Background: a toothed belt pulls a carriage along rails. This part ties one straight strand to the carriage, without play, since the axis must return within 0.1 mm.

Requirements, with x across from the middle between the strands, y along the belt and z up from the rail seat:

- Belt 15 wide, from z 2 to 17, pitch 3. Its back is 1.2 thick, with the inner face at x 9.17 and teeth 1.8 wide pointing inward. The other strand mirrors it at x -9.17 and must run free.
- Carriage tunnel: x ±14, roof at z 23, 100 long. M3 screws come down through the roof at x -2, y ±8.
- A flat plate 1.5 thick closes over the belt's back, held by M3 screws at y ±4, z 19.8.
- Pull: up to 120 N either way.
- Quantity: 900 a year.

Play is the enemy here, so the clamp grips the belt by its teeth and squeezes it as well. Seven upright grooves at 3 mm pitch take the belt's teeth. Each is 1.7 mm wide for a 1.8 mm tooth, so the teeth wedge in. At 120 N each tooth carries 17 N.

The belt's next teeth lie at y ±12, just where the block ends. With no groove there, 0.9 mm of each would be crushed between block and plate and hold the belt off its seat. So two more grooves of the same size are cut at y ±12, half open at the block's ends. The 17 N counts on the seven whole grooves alone.

Above the belt a land stands out to x 10.07. The plate seats on it and leaves 0.9 mm for the 1.2 mm belt back, a squeeze of 0.3 mm set by the part rather than by screw torque.

The block is 24 mm long and rises from z 1.5 to the tunnel roof, where two M3 threads hold it. Its back stops at x -6.5, clear of the returning strand. It is milled from 6061 with the teeth upward, so grooves and land come from one set-up and keep their relation. Tumbling removes the burrs before anodising.

CAD program (CadQuery, mm):

```python
"""Belt clamp."""

import cadquery as cq

PITCH = {3: 0.5}
BELT_PITCH = 3
PULLEY_D = 18.34
BELT_T = 1.2
BELT_BACK = PULLEY_D / 2 + BELT_T
BELT_SQUEEZE, TOOTH_GAP = 0.3, 1.7  # the belt's teeth, 1.8 wide, wedge in the clamp's gaps
CLAMP_FACE = BELT_BACK - BELT_SQUEEZE
TUNNEL_H = 23
CLAMP_L, CLAMP_BACK, CLAMP_FOOT, CLAMP_LAND = 24, -6.5, 1.5, 17.3
CLAMP_SCREWS, CLAMP_PLATE_SCREWS = [(-2, -8), (-2, 8)], [(-4, 19.8), (4, 19.8)]


def tapped(body, plane, places, m, depth):
    return (
        body.copyWorkplane(plane)
        .pushPoints(places)
        .hole(m, depth)
        .copyWorkplane(plane)
        .pushPoints(places)
        .hole(m - PITCH[m], depth + 2 * PITCH[m])
    )


clamp = (
    cq.Workplane("XY", origin=(CLAMP_BACK, 0, CLAMP_FOOT))
    .box(PULLEY_D / 2 - CLAMP_BACK, CLAMP_L, TUNNEL_H - CLAMP_FOOT, centered=(False, True, False))
)
land = (
    cq.Workplane("XY", origin=(0, 0, CLAMP_LAND))
    .box(CLAMP_FACE, CLAMP_L, TUNNEL_H - CLAMP_LAND, centered=(False, True, False))
)
clamp = clamp.union(land)

clamp = (
    clamp.copyWorkplane(cq.Workplane("YZ", origin=(PULLEY_D / 2, 0, 0)))
    .pushPoints([(BELT_PITCH * k, CLAMP_LAND - 10.1) for k in range(-4, 5)])
    .slot2D(20, TOOTH_GAP, 90)
    .cutBlind(-BELT_T)  # the outer two are half open at the block's ends
)

clamp = tapped(clamp, cq.Workplane("XY", origin=(0, 0, TUNNEL_H)), CLAMP_SCREWS, 3, 7)
clamp = tapped(clamp, cq.Workplane("YZ", origin=(CLAMP_FACE, 0, 0)), CLAMP_PLATE_SCREWS, 3, 6)

result = clamp
```
